- Closes the electronics bay of a delivery robot from above and bears what stands on it.
- Datum: middle axle and centre line; x rearward (mm).
- Below: a sealed rim, 30 wide, outer edges x −348/411 and y ±170. M5 at y ±151, x −305/−255/−200/−160/−95/15/125/165/255/337/369; also at y ±55, x −329/392.
- Lid actuator on top: M5 at x −104, y 60/122. It pushes down with up to 750 N at y 110.5.
- Cargo: 200 N, spread over 390 × 280 about x 135.
- Also on top: the feet of a bulkhead, x −212 to −134, and of a tail frame, from x 325, both out to y ±166, under the M5 at x −200/−160 and 337/369/392.
- Suspension: posts under the M5 at x −200/−160 and 125/165 press inward on the cover from both sides, with about 230 N at x 145 when the loaded robot stands.
- Seven sealed M16 sockets: (−96,±16), (−228,20), (−243,60), (−304,−30), (−304,−60), (−304,−90).
- Room: the rim stands up through an opening in a shell's floor, y ±173, x −354 to 417, which lies 68 below the cover.
- Damp above, dry below.
- 300 a year.

This cover is also a floor, but its loads are modest, so I keep it a flat sheet: 3 mm 5052, laser-cut with no folds. A flat plate presses evenly on the seal. It also takes the suspension's push in its own plane: even a strip 80 mm wide, 302 mm long between the screws, buckles only at about 1.4 kN, against 230 N.

The cargo bends it between the rim's inner edges, 280 mm apart. Taken as a simply supported strip, it sags 0.9 mm under 200 N. The actuator's line lies 29.5 mm inside the rim's edge, so nine tenths of its push go into the near side. It still bends the sheet more than the cargo does: 750 × 29.5 × 250.5 / 280 = 19.8 N m, against 7 N m. Shared by some 105 mm of sheet, that makes about 125 MPa, and 5052-H32 yields at 193 MPa. So the actuator sets the thickness, and 3 mm holds it.

The outline is 761 × 334 mm. It covers the rim with 3 mm left free along each side, and stays within the outline of the shell's opening, by 6 mm at the sides and 5 mm at the ends. Twenty-six 5.5 mm holes follow the rim and two more take the actuator. The sockets get 16.2 mm holes, cut in the same pass. The alloy stands damp air bare, so I leave it uncoated.

The part in CadQuery (millimetres):

```python
"""Deck."""

import cadquery as cq

SIDES = (-1, 1)
AXLE_PITCH = 290
PIVOT_X = AXLE_PITCH / 2
ROOT_X = -180
DOUBLER_PITCH = 40
SHEET = 3
PAN_Y = 170
PAN_NOSE = -348
PAN_TAIL = 411
LEDGE_SCREW_Y = 151
END_SCREW_PITCH = 110
DECK_SCREW_X = (-305, -255, -95, 15, 255)
TAIL_SCREW_X = (337, 369)
CONVERTER_AT = (-275, 60)
DECK_PORTS = {
    "actuator": (-96, 16),
    "latch": (-96, -16),
    "stop": (-228, 20),
    "converter": (CONVERTER_AT[0] + 32, CONVERTER_AT[1]),
    "computer": (-304, -30),
    "sonar": (-304, -60),
    "lamps": (-304, -90),
}
PORT_D = 16
ROD_X = -104
ACTUATOR_SCREWS = [(ROD_X, 60), (ROD_X, 122)]
CLEAR = {3: 3.4, 4: 4.5, 5: 5.5, 6: 6.6, 8: 9}
PORT_PLAY = 0.2


def pair(pitch, at=(0, 0)):
    return [(at[0], at[1] + side * pitch / 2) for side in SIDES]


def ledge_row(xs):
    """Screw points at each x, on both ledges."""
    return [(x, side * LEDGE_SCREW_Y) for x in xs for side in SIDES]


BULKHEAD_HOLES = ledge_row([ROOT_X + side * DOUBLER_PITCH / 2 for side in SIDES])
BOGIE_HOLES = ledge_row([PIVOT_X + side * DOUBLER_PITCH / 2 for side in SIDES])
DECK_HOLES = ledge_row(DECK_SCREW_X)
TAIL_HOLES = ledge_row(TAIL_SCREW_X)
NOSE_END_HOLES = pair(END_SCREW_PITCH, (PAN_NOSE + PAN_Y - LEDGE_SCREW_Y, 0))
TAIL_END_HOLES = pair(END_SCREW_PITCH, (PAN_TAIL - PAN_Y + LEDGE_SCREW_Y, 0))
LEDGE_HOLES = BULKHEAD_HOLES + BOGIE_HOLES + DECK_HOLES + TAIL_HOLES + NOSE_END_HOLES + TAIL_END_HOLES


def make_deck():
    return (
        cq.Workplane("XY")
        .center((PAN_NOSE + PAN_TAIL) / 2, 0)
        .rect(PAN_TAIL - PAN_NOSE + 2, 2 * (PAN_Y - 3))
        .extrude(SHEET)
        .edges("|Z")
        .fillet(3)
        .faces(">Z")
        .workplane(origin=(0, 0, SHEET))
        .pushPoints(LEDGE_HOLES + ACTUATOR_SCREWS)
        .hole(CLEAR[5])
        .faces(">Z")
        .workplane(origin=(0, 0, SHEET))
        .pushPoints(list(DECK_PORTS.values()))
        .hole(PORT_D + PORT_PLAY)
    )


result = make_deck()
```
